A robot's wires pass up through its first joint, in the middle of a greased reducer. I need the fixed tube that keeps wires and grease apart.

Heights are from the floor, on the joint's axis:
- The gear room's floor has a 58 H7 bore and, from 209 to 213, a pocket 82.4 across with four M4 tapped holes on a 69 circle. Grease must not leak down here.
- A gear turns above it, its underside at 215.
- Turning parts surround the tube: bore 62 from 215 to 280, then 57 from 281 to 306.
- A 55 × 72 × 8 lip seal, from 307 to 315, turns round the tube at up to 260 °/s, through ±170°.
- Two harnesses, 14 and 8 thick, twist inside and need a smooth, wide way.

Build quantity: 3,000 a year.

The seal's bore fixes the outside at 55 mm. I take a 48 mm bore, which leaves a 3.5 mm wall and plenty of room for two twisting harnesses. The tightest turning part has a 57 mm bore, so the gap is 1 mm all round.

The seal's lip rubs at 0.0275 × 4.54 = 0.12 m/s on the same band for the robot's whole life. That calls for a hard, ground surface, so the tube is C45, turned, hardened and ground, then blackened.

A flange 82 across and 4 thick fills the pocket flush. The gear passes only 2 mm above it, so the four M4 screws are countersunk; a cap head would hit. Below the flange a 57.96 pilot centres the tube in the floor, and its groove takes an O-ring of 2 mm cord that keeps the grease in.

The top ends at 319, 4 mm past the seal. Both mouths of the bore are chamfered for the wires.

The seal is lowered over this top end, lip first. A plain outside chamfer, 1 mm at 45°, would start at 53 mm and be too short and steep for that: a 55 mm seal wants 15 to 30° from about 51 mm, or its lip can fold and leak. So the last 4 mm taper from 55 to 51 mm, at 27° to the axis, and are polished where they meet the band. The taper takes 2 mm of the wall and the bore's chamfer 1 mm, which is more than a 50 mm bore would leave; here a rim of 0.5 mm stays between them.

The part in CadQuery (millimetres):

```python
"""Cable tube."""

import cadquery as cq

CLEARANCE = 4.5  # M4
PILOT_FIT = 0.04  # off the diameter of a pilot, which slides into an H7 bore
LEAD_IN = 0.5
PILOT_GROOVE = (2.65, 1.6)


def pilot_radius(seat):
    """A pilot slides into its seat."""
    return (seat - PILOT_FIT) / 2


DECK = 201
GEAR_FLOOR = 213
TURRET_FOOT = 303
TUBE = 55
TUBE_BORE = 48
SEAL_LEAD = (2, 4)  # depth and length of the taper that opens the seal's lip, 27 degrees to the axis
TUBE_SEAT = 58
TUBE_FLANGE = (82, 4)
TUBE_GROOVE = (TUBE_SEAT, 202)
TUBE_SCREWS = (34.5, 4, 45)  # radius, count, start angle
SINK = 2.24 * 4  # ISO 10642 head

bore = TUBE_BORE / 2
pilot = pilot_radius(TUBE_SEAT)
flange = TUBE_FLANGE[0] / 2
bottom = DECK - 3
shoulder = GEAR_FLOOR - TUBE_FLANGE[1]
top = TURRET_FOOT + 16

# (radius, z)
CABLE_TUBE = [
    (bore, bottom + 1),
    (bore + 1, bottom),
    (pilot - LEAD_IN, bottom),
    (pilot, bottom + LEAD_IN),
    (pilot, shoulder),
    (flange - LEAD_IN, shoulder),
    (flange, shoulder + LEAD_IN),
    (flange, GEAR_FLOOR),
    (TUBE / 2, GEAR_FLOOR),
    (TUBE / 2, top - SEAL_LEAD[1]),
    (TUBE / 2 - SEAL_LEAD[0], top),
    (bore + 1, top),
    (bore, top - 1),
]

piece = cq.Workplane("XZ").polyline(CABLE_TUBE).close().revolve(360, (0, 0, 0), (0, 1, 0))

seat, z = TUBE_GROOVE
groove = (
    cq.Workplane("XY", origin=(0, 0, z))
    .circle((seat + 1) / 2)
    .circle(seat / 2 - PILOT_GROOVE[1])
    .extrude(PILOT_GROOVE[0])
)
piece = piece.cut(groove)

radius, count, start = TUBE_SCREWS
result = (
    piece.copyWorkplane(cq.Workplane("XY", origin=(0, 0, GEAR_FLOOR)))
    .polarArray(radius, start, 360, count)
    .cskHole(CLEARANCE, SINK, 90)
)
```
